Ten of these close the iris of a camera lens from a 15.8 mm opening to about 1.35 mm, and the opening should stay nearly round on the way. Each swings 31° on a pin 13.5 mm from the lens axis, and is moved by a second pin 7.5 mm from the first, which lies 95° round from the outward radius when the iris is open; both pins are 1.16 mm across with 0.8 mm ends to be riveted on. All ten share a dry chamber 38.2 mm across and 0.8 mm high, must slide over one another without oil or glare, and add up to 200,000 a year.

Ten blades have to overlap in 0.8 mm of height, so each is a 0.05 mm foil of spring steel, which can bend past its neighbours and recover. At 200,000 a year it is stamped in one piece and blackened against glare.

The inner edge is an arc of 7.9 mm radius, centred on the lens axis when open, so the open iris is a true circle. With its corners rounded it spans about 100°, well over twice the 36° between blades, which keeps neighbours overlapped as they close.

The back edge has a radius of 12.4 mm. That leaves 0.5 mm to the neighbours' pivot pins in the open position.

A 1.7 mm wide tail leads to the second pin. Both holes are 0.8 mm, with at least 0.45 mm of metal round them, and the outline's corners are rounded so that they do not catch on another blade.

The model, in CadQuery:

```python
"""Blade. Its origin is the centre of the pivot hole; with the iris open, the lens axis is at x = -PIVOT_R."""

from math import cos, radians, sin
import cadquery as cq

BLADE_T = 0.05
OPEN_R = 7.9
PIVOT_R = 13.5
BLADE_R, BLADE_ROOT, BLADE_TIP, TAIL_L, TAIL_AT, EAR_R = 12.4, -8, -116, 7.5, 95, 0.85
TENON_D = 0.8


def polar(r, angle):
    return r * cos(radians(angle)), r * sin(radians(angle))


def blade_outline():
    """Drawn open, about the lens axis."""
    back_root, back_tip = -20, BLADE_TIP + 25
    return (
        cq.Workplane("XY", origin=(-PIVOT_R, 0, 0))
        .moveTo(*polar(OPEN_R, BLADE_ROOT))
        .threePointArc(polar(OPEN_R, (BLADE_ROOT + BLADE_TIP) / 2), polar(OPEN_R, BLADE_TIP))
        .lineTo(*polar(OPEN_R + 1.2, BLADE_TIP))
        .lineTo(*polar(BLADE_R, back_tip))
        .threePointArc(polar(BLADE_R, (back_root + back_tip) / 2), polar(BLADE_R, back_root))
        .lineTo(PIVOT_R + EAR_R / 2, 0)
        .lineTo(PIVOT_R - EAR_R, 0)
        .close()
    )


tail = (
    cq.Workplane("XY")
    .center(*polar(TAIL_L / 2, TAIL_AT))
    .slot2D(TAIL_L + 2 * EAR_R, 2 * EAR_R, TAIL_AT)
    .extrude(BLADE_T)
)

root_x, root_y = polar(OPEN_R, BLADE_ROOT)
root_corner = cq.selectors.NearestToPointSelector((root_x - PIVOT_R, root_y, BLADE_T / 2))
ear_corner = cq.selectors.NearestToPointSelector((0, -EAR_R, BLADE_T / 2))

blade = (
    blade_outline()
    .extrude(BLADE_T)
    .union(tail)
    .edges("|Z")
    .filter(lambda e: e.Center().x < -PIVOT_R)
    .fillet(0.5)
    .edges("|Z")
    .edges(root_corner + ear_corner)
    .fillet(1)
    .faces(">Z")
    .workplane(origin=(0, 0, 0))
    .pushPoints([(0, 0), polar(TAIL_L, TAIL_AT)])
    .hole(TENON_D)
)

result = blade
```
